Wanted: the clear front of a panel meter, 2,000 a year. It keeps dust out of a fine air gap, and the whole scale must be seen through it.

Take the needle's axis at the panel's face as datum, z forward, in mm. The meter's tray is 92.8 x 68.8 outside, centred 22.5 above the axis, and its rim reaches z 8.5. Its four catches sit at x ±28 on the top and bottom edges, 10 wide, 0.6 proud, from z 2 to 4.2. The movement's highest point is a screw on the axis at z 8.2. A 0.3 foil will be glued inside, from the lower edge to 12.5 above the axis, to hide the movement. A zero-setting screw with a 3.4 shank turns in the front, 6.5 below the axis; its head adds 1.3.

Nothing may stand more than 15 proud of the panel, which is 107 wide. Someone may press on the front with 30 N. Service staff must get the cover off with a blade.

Clarity and a snap fit point to a moulded shell. I use acrylic, with a 1.5 mm front, 1.4 mm walls and 1° of draft.

The shell is 96 x 72 mm and 12 mm deep, 13.3 mm with the screw's head. It has 0.2 mm round the tray, so the catches hold by 0.4 mm in windows of 10.6 x 2.3 mm. The windows need a slide in the mould at top and bottom.

Two notches of 5 x 1 mm in the lower rim admit the blade. A 3.6 mm hole guides the zero screw.

The band over the foil has 24 ribs at 1 mm pitch, which run on round the sides. Their grooves are 0.25 mm deep and leave 1.25 mm of front.

The inside face is at z 10.5, so the foil clears the movement's screw by 2 mm. The push on the front sets that gap. Reckoned as a plate that rests on its walls, 1.5 mm of acrylic (E 3 GPa) sinks about 1 mm over the screw under 30 N, and how far the foil stiffens it hangs on the glue. A shell 10.5 mm deep would leave only 0.5 mm. The deeper one needs a zero screw 1.5 mm longer, which I ask of that screw's designer; its head stands 13.3 mm proud, within the 15 allowed. The 30 N push still has to be tested, over the movement's screw and in the middle of the front. The zero screw isn't in the model below.

The model, in build123d:

```python
"""Meter cover."""

from build123d import *

UP = (Align.CENTER, Align.CENTER, Align.MIN)
CUT = Mode.SUBTRACT
DRAFT = 1
ROOT_R = 0.35
METER_W = 96
METER_H = 72
METER_D = 12  # keeps the foil 2 mm off the movement, for a push on the front
METER_Y = 22.5
GLASS_T, GLASS_WALL, BAND_TOP, BAND_RIBS, BAND_PITCH, BAND_SIDE = 1.5, 1.4, 12.5, 24, 1, 2
DIAL_Z = 2
LUG_X = 28
LUG_W = 10
LUG_H = 2.2
PRY_X, PRY_NOTCH = 18, (5, 1)  # for a blade, in the cover's lower rim
ZERO_Y = -6.5
ZERO_HOLE = 3.6
SNAP_WINDOW = (LUG_W + 0.6, LUG_H + 0.1)


def cover_room():
    with BuildPart() as room:
        with BuildSketch(Plane((0, METER_Y, 0))):
            RectangleRounded(METER_W - 2 * GLASS_WALL, METER_H - 2 * GLASS_WALL, 0.6)
        extrude(amount=METER_D - GLASS_T, taper=DRAFT)
        fillet(room.edges().group_by(Axis.Z)[-1], ROOT_R)
        with Locations((0, METER_Y - METER_H / 2)), GridLocations(2 * PRY_X, 0, 2, 1):
            Box(PRY_NOTCH[0], 4 * GLASS_WALL, PRY_NOTCH[1], align=UP)
    return room.part


with BuildPart() as cover:
    with BuildSketch(Plane((0, METER_Y, 0))):
        RectangleRounded(METER_W, METER_H, 0.8)
    extrude(amount=METER_D, taper=DRAFT)
    chamfer(cover.edges().group_by(Axis.Z)[-1], 0.4)
    add(cover_room(), mode=CUT)
    grooves = [BAND_TOP - (k + 0.5) * BAND_PITCH for k in range(BAND_RIBS)]
    with BuildSketch(Plane.YZ), Locations(*[(y, METER_D) for y in grooves]):
        Polygon((-0.35, 0), (0, -0.25), (0.35, 0), align=None)
    extrude(amount=METER_W / 2, both=True, mode=CUT)
    with BuildSketch(Plane.XY.offset(METER_D)):  # the ribs run on round both sides
        with Locations(*[(METER_W / 2, y) for y in grooves]):
            Polygon((0, -0.45), (0, 0.45), (-0.45, 0), align=None)
        mirror(about=Plane.YZ)
    extrude(amount=-BAND_SIDE, mode=CUT)
    with Locations((0, METER_Y, DIAL_Z + LUG_H / 2)), GridLocations(2 * LUG_X, METER_H, 2, 2):
        Box(SNAP_WINDOW[0], 4 * GLASS_WALL, SNAP_WINDOW[1], mode=CUT)
    with Locations((0, ZERO_Y, METER_D)):
        Hole(ZERO_HOLE / 2, GLASS_T)

result = cover.part
```
